- Joins a customer's 1/2 inch flared plastic tube, 12.7 x 9.5 mm, to a chemical pump. One serves suction, one discharge.
- Datum: the front face of the pump's PTFE block. The port there is 3/8 NPT, tapped 11.5 mm deep, with a 10 mm gallery behind it. The two ports are 57 mm apart.
- The tube is held by a nut threaded 3/4-20 UNEF for 13 mm, 17.8 mm across inside the thread. That bore runs on to 17.6 mm from the nut's open end, then narrows in a 45 degree cone to a 13 mm hole.
- The passage may not be smaller than the tube's, 71 mm².
- The port creeps under load, so the joint must allow retightening with a spanner.
- Connector and nut may reach 45 mm in front of the face.
- 7 bar cold, 2.5 bar at 90 C. HF, hydrochloric and sulphuric acid, ammonia, peroxide and pure water; no metal, no rubber.
- Quantity: 600 a year.

Both joints must seal plastic on plastic, without rubber. The connector is turned from PTFE rod, which stands all the liquids, and its flats are milled.

- The pipe thread tapers 1:16 and is driven 2.4 mm past hand-tight. That wedges it by 0.15 mm on the diameter, with PTFE tape in the thread.
- The hexagon starts 2.5 mm off the block's face. This leaves more than a turn for retightening; a hexagon hard on the face would stop it.
- The 9.65 mm bore has 73 mm², against 71 in the tube.
- The tube is flared over a 14 mm nose. With its 1.6 mm wall it measures 17.2 mm there and passes inside the nut's 17.8 mm.
- A 1.5 mm chamfer at 45 degrees ends the nose, and the nut's cone squeezes the tube onto it.
- The hexagon is 26 mm across flats and 12 mm long. The whole stands 39 mm out of the block.

CAD program (CadQuery, mm):

```python
"""Connector."""

import math

import cadquery as cq

NPT_3_8 = (17.05, 1.411)
PIPE_TAPER = 1 / 16  # on the diameter; the ports are cut with taper taps and drawn plain, and all pipe threads take PTFE tape
FLARE_THREAD = (19.05, 1.27)  # 3/4-20 UNEF
CONNECTOR_AF, CONNECTOR_D, HEX_ZS, HEX_BEVEL = 26, 29, (2.5, 14.5), 2
CONNECTOR_IN, CONNECTOR_BORE, THREAD_END, FLARE_D, FLARE_END = 10, 9.65, 29, 14, 39
FLARE_CONE = 1.5
PIPE_WEDGE = 2.4  # how far the connector's taper is driven past hand-tight


def turned(*points):
    """Revolves an outline of (diameter, z) corners about z."""
    outline = cq.Workplane("XZ").polyline([(d / 2, z) for d, z in points]).close()
    return outline.revolve(360, (0, 0, 0), (0, 1, 0))


def root(thread):
    """The diameter of an outside thread's relief."""
    return round(thread[0] - 1.5 * thread[1], 1)


def male(thread, tip, shoulder):
    """Corners of an outside thread, from its chamfered tip to the relief at its shoulder."""
    d, pitch = thread
    way = 1 if shoulder > tip else -1
    relief = shoulder - way * max(2, 1.5 * pitch)
    return [(root(thread), tip), (d, tip + way * (d - root(thread)) / 2), (d, relief), (root(thread), relief), (root(thread), shoulder)]


def pipe_nose(thread, engaged, shoulder):
    """Corners of an outside pipe thread, which wedges in a port whose face lies at z = 0."""
    d, pitch = thread
    return [(d - 2 * pitch, -engaged), *[(d + (z + PIPE_WEDGE) * PIPE_TAPER, z) for z in (pitch - engaged, shoulder)]]


def flats(af, z0, z1):
    return (
        cq.Workplane("XY", origin=(0, 0, z0))
        .circle(af)
        .polygon(6, af / math.cos(math.pi / 6))
        .extrude(z1 - z0)
    )


(low, high), face = HEX_ZS, CONNECTOR_D - 2 * HEX_BEVEL
connector = turned(
    (CONNECTOR_BORE, -CONNECTOR_IN), *pipe_nose(NPT_3_8, CONNECTOR_IN, low),
    (face, low), (CONNECTOR_D, low + HEX_BEVEL), (CONNECTOR_D, high - HEX_BEVEL), (face, high),
    *reversed(male(FLARE_THREAD, THREAD_END, high)), (FLARE_D, THREAD_END),
    (FLARE_D, FLARE_END - FLARE_CONE), (FLARE_D - 2 * FLARE_CONE, FLARE_END), (CONNECTOR_BORE, FLARE_END),
).cut(flats(CONNECTOR_AF, low, high))

result = connector
```
